We need a piece across the robot's back that carries two M8 eye bolts for ropes, one well out on each side. The eyes' threads are 11 mm long.

It sits on the flat rear panel, which is 8 mm thick. Heights are from the floor, sideways positions from the robot's middle:
- two 9 mm holes in the panel, 40 mm left and right, 123 mm up, reached from inside;
- two M5 threads in the panel on the middle line, 116 and 130 mm up.

Other fittings leave the band from 106 to 141 mm free. The panel is 250 mm wide.

The worst pull is 900 N straight back, and it may all come on one eye. Expect rain, road dirt and knocks against kerbs. We build 100 a year.

A straight pull on a straight piece needs no more than a length of flat bar: 30 × 20 mm in 6061-T6, sawn to 240 mm, drilled and tapped. The 30 mm height fits the free band, and the length stays inside the panel's width.

The eyes sit 95 mm either side of the middle. With 900 N on one eye, the lever to the nearest main screw is 55 mm, so the bar bends with 49.5 N m. Even with an 8 mm hole counted right through, the section there has 22 × 20² / 6 = 1,467 mm³, which gives 34 MPa.

Two M8 screws come from inside the hull into blind threads 14 mm deep, so the rear face stays closed there. Two M5 screws pass through the bar into the panel's own threads. The 20 mm depth holds the eyes' full 11 mm of thread.

The part in CadQuery (millimetres):

```python
"""Tow bar."""

import cadquery as cq

PITCH = {2.5: 0.45, 3: 0.5, 4: 0.7, 5: 0.8, 6: 1, 8: 1.25, 10: 1.5}
CLEARANCE = {2.5: 2.9, 3: 3.4, 4: 4.5, 5: 5.5, 6: 6.6, 8: 9, 10: 11}


def across(*points):
    """The points and their mirror images across the second axis."""
    return [(s * u, v) for u, v in points for s in (-1, 1)]


HULL_X = 370
BAR_EYES = across((95, 123))
TOW_BAR, TOW_BAR_Z, TOW_BAR_SCREWS, TOW_BAR_MIDDLE = (20, 240, 30), 123, across((40, 123)), [(0, 116), (0, 130)]


def tapped(body, m, points, depth):
    """A blind thread, over a pilot hole two pitches deeper."""
    core = round(m - PITCH[m], 2)
    return body.pushPoints(points).cboreHole(core, m, depth, depth + 2 * PITCH[m])


deep, length, high = TOW_BAR
bar = (
    cq.Workplane("XY")
    .box(deep, length, high)
    .translate((-HULL_X - deep / 2, 0, TOW_BAR_Z))
    .copyWorkplane(cq.Workplane("YZ", origin=(-HULL_X, 0, 0)))
)
bar = tapped(bar, 8, TOW_BAR_SCREWS, 14)
bar = bar.pushPoints(BAR_EYES).hole(8)
bar = bar.pushPoints(TOW_BAR_MIDDLE).hole(CLEARANCE[5])

result = bar
```
